We need 400 a year of a cushion for the end stop of a robot's turning base. A steel pin, 22 mm thick, stands upright in the base; its top 16 mm are turned down to 14 mm, and the cushion sits there. A steel striker on the turning column meets it from either side, with up to 9.9 kN at the drive's peak torque, which the pin itself can bear. The pin is pulled upward through a slot 26 mm wide with the cushion still on it. There is gear oil nearby, and the air is 5 to 45 °C.

The cushion takes the clack out of a gentle arrival. It can't carry 9.9 kN elastically: it is squeezed thin, and the pin takes the force.

The striker comes from both sides, so a plain ring works whichever way it is turned. Polyurethane of 90 Shore A resists oil and cuts, and comes as extruded tube. Cutting rings from it needs no mould.

The outside is 22 mm, and slightly more once stretched, so it passes the 26 mm slot with nearly 2 mm to spare on each side. The height of 16 mm fills the turned-down end. The bore is 13 mm for a 14 mm seat: the ring is stretched on, and bonded as well, so it can't creep off. About 4 mm of wall is left to squeeze.

The part in CadQuery (millimetres):

```python
"""Stop buffer."""

import cadquery as cq

BUFFER_D, BUFFER_BORE, BUFFER_H = 22, 13, 16

result = (
    cq.Workplane("XY")
    .circle(BUFFER_D / 2)
    .circle(BUFFER_BORE / 2)
    .extrude(BUFFER_H)
)
```
